A robot's body has an upper band, open below, over a narrower waist; between them scanners look out. This part closes the band's underside. Datum: the band's lower edge, z up; x left, y rearward from the drive axle.
- Band: 620 × 900 outside, corners R85, to be met flush with a small seam
- Hangs by M4 screws with Ø12 washers on eight Ø14 posts that end at z = −12: (±280, ±230), (±134, −419), (±134, 400)
- Waist: top edge at z = −18, 436 × 716 outside, wall 3; cables rise through it
- Six Ø20 pillars also rise through it, at (±196, −272), (±196, −62), (±196, 220). Band and tray are lowered together over a lift frame 360 wide, from y = −333 to 347, and over the mast's post, whose cap is 160 wide, from y = −346 to −284
- Scanners reach z = −21 outside the waist and need a free view below that
- Carries two stick-on antennas and loose leads
- Mopping splashes, dust
- 300 a year

This is a shallow ring of 620 × 900 mm, and at 300 a year I vacuum form it from 3 mm ABS over a cheap tool. The sides have 1° of draft and the lower edge a 12 mm radius.

Its floor lies against the posts at z = −12, so its underside is at −15, 6 mm above the scanners. The rim stops 1 mm short of the band. That seam hides the uneven trimming of formed edges.

The middle is open for the cables, the pillars, the mast's post and the lift frame. Round that opening a lip goes down 8 mm inside the waist, with nearly 4 mm of play. It clears the pillars and the post's cap by 2 mm and the frame by 1. It overlaps the waist's edge by 5, so a splash that comes through the 3 mm gap over that edge strikes the lip and runs down inside the waist's wall, short of the cables. This is a baffle and no seal: drops and dust still get in, as they do round the wheels, where the body is open.

The screw holes are 5.5 mm for M4 screws. The tray can be shifted until it stands flush with the band, and is then tightened.

The model, in CadQuery:

```python
"""Band tray. Here z = 0 is the floor, and the band's lower edge is at z = 278."""

import math
import cadquery as cq

SIDES = (1, -1)  # the robot's left, then its right
CLEAR = {3: 3.4, 4: 4.5, 5: 5.5, 6: 6.6, 8: 9, 10: 11}  # ISO 273 clearance holes
BODY_W, BODY_L, BODY_R = 620, 900, 85
SHELL, DRAFT = 3, 1  # formed wall and its draft
WAIST_W = 440
WAIST_L = 720
WAIST_R = 45
WAIST_DRAFT = 2
WAIST_TOP = 260
TRAY_Z, TRAY_TOP, TRAY_R, TRAY_LIP, TRAY_INSET = WAIST_TOP + 3, 277, 12, 8, 8.5
BAND_SCREWS = [(s * 280, y) for y in (-230, 230) for s in SIDES] + [(s * 134, y) for y in (-419, 400) for s in SIDES]


def rounded(width, length, radius, z=0, grow=0):
    """A level rectangle with round corners, grown all round by grow. It faces down."""
    outline = cq.Sketch().rect(width + 2 * grow, length + 2 * grow).vertices().fillet(radius + grow)
    plane = cq.Plane(origin=(0, 0, z), xDir=(1, 0, 0), normal=(0, 0, -1))
    return cq.Workplane(plane).placeSketch(outline)


def slope(height, angle=DRAFT):
    return height * math.tan(math.radians(angle))


def tray_form(wall=0, past=0):
    """The underside of the band as a solid, with the lip that stands in the waist."""
    floor = TRAY_Z + wall
    form = (
        rounded(BODY_W, BODY_L, BODY_R, TRAY_TOP + past, slope(past) - wall)
        .extrude(TRAY_TOP + past - floor, taper=DRAFT)
        .edges("<Z")
        .fillet(TRAY_R - wall)
    )
    lip = rounded(
        WAIST_W, WAIST_L, WAIST_R, floor, slope(wall, WAIST_DRAFT) - TRAY_INSET - wall
    ).extrude(TRAY_LIP + wall + past, taper=WAIST_DRAFT)
    lip_root = cq.selectors.BoxSelector(
        (-WAIST_W / 2, -WAIST_L / 2, floor - 1), (WAIST_W / 2, WAIST_L / 2, floor + 1)
    )
    return form.union(lip).edges(lip_root).fillet(SHELL + wall)


screw_holes = (
    cq.Workplane("XY", origin=(0, 0, TRAY_Z))
    .pushPoints(BAND_SCREWS)
    .circle(CLEAR[5] / 2)  # a size up, so that the tray is set flush before it is tightened
    .extrude(2 * SHELL, both=True)
)

tray = tray_form().cut(tray_form(SHELL, 1)).cut(screw_holes)

result = tray
```
